This is the bottom of the welded steel base of a 560 kg machine loader, which also needs weight low down. 120 a year.

- The base walls enclose 827.3 × 492.3 mm, with inside corners of 10 mm radius. Datum: middle of the front wall's inner face.
- Add at least 100 kg at floor level.
- Lugs 15.9 mm thick are welded underneath. Levelling feet stand at x = ±402, y = −56 and 524 mm. Floor anchors are at x = 465, y = 149 and 349, and at y = 544, x = −250 and 60 mm.
- When the machine hits an end stop, each right-hand anchor pulls with up to 3.2 kN. Its lug is 60 mm wide.
- A pendant cord enters from below through an M20 × 1.5 gland at x = 300, y = 119 mm.
- Coolant may lie on the floor.

Ballast decides the thickness. The plan is fixed by the walls, so weight can only come from height: 827.3 × 492.3 × 38.1 mm of steel weighs 122 kg. Concrete would need about three times the height and could not take the lug welds.

S235 plate is plasma cut to fill the box, so that it welds to all four walls. Its corners have 11 mm radius and clear the 10 mm bends.

Strength follows without extra ribs. An anchor 51 mm outside the edge brings 3.2 kN × 51 mm = 163 N m. Over the lug's 60 mm width the plate sees 163,000 / (60 × 38.1² / 6) = 11 MPa.

The only hole is drilled and tapped for the gland, which therefore needs no nut inside the base. The plate is powder coated together with the base.

The part in OpenSCAD (millimetres):

```openscad
// Floor plate. y = 0 lies 268.65 mm behind the front wall's inner face, and z = 0 is the underside.

$fn = 96;

INCH = 25.4;
PL4 = 6.35;
BASE_HALF = 420;
BASE_FRONT = -275;
BASE_REAR = 230;
CHEEK_R = 10;
FLOOR_T = 1.5 * INCH;
PENDANT_HOLE = [300, -150];
eps = 0.01;

// A rectangle with round corners between two limits on each axis.
module rounded(u, v, r) {
    translate([u[0] + r, v[0] + r])
        offset(r = r)
            square([u[1] - u[0] - 2 * r, v[1] - v[0] - 2 * r]);
}

module inner_plan(front, rear) {
    half = BASE_HALF - PL4;
    rounded([-half, half], [front + PL4, rear - PL4], CHEEK_R + 1);
}

difference() {
    linear_extrude(FLOOR_T)
        inner_plan(BASE_FRONT, BASE_REAR);

    // M20 x 1.5 gland
    translate([PENDANT_HOLE[0], PENDANT_HOLE[1], -eps])
        cylinder(d = 20, h = FLOOR_T + 2 * eps);
}
```
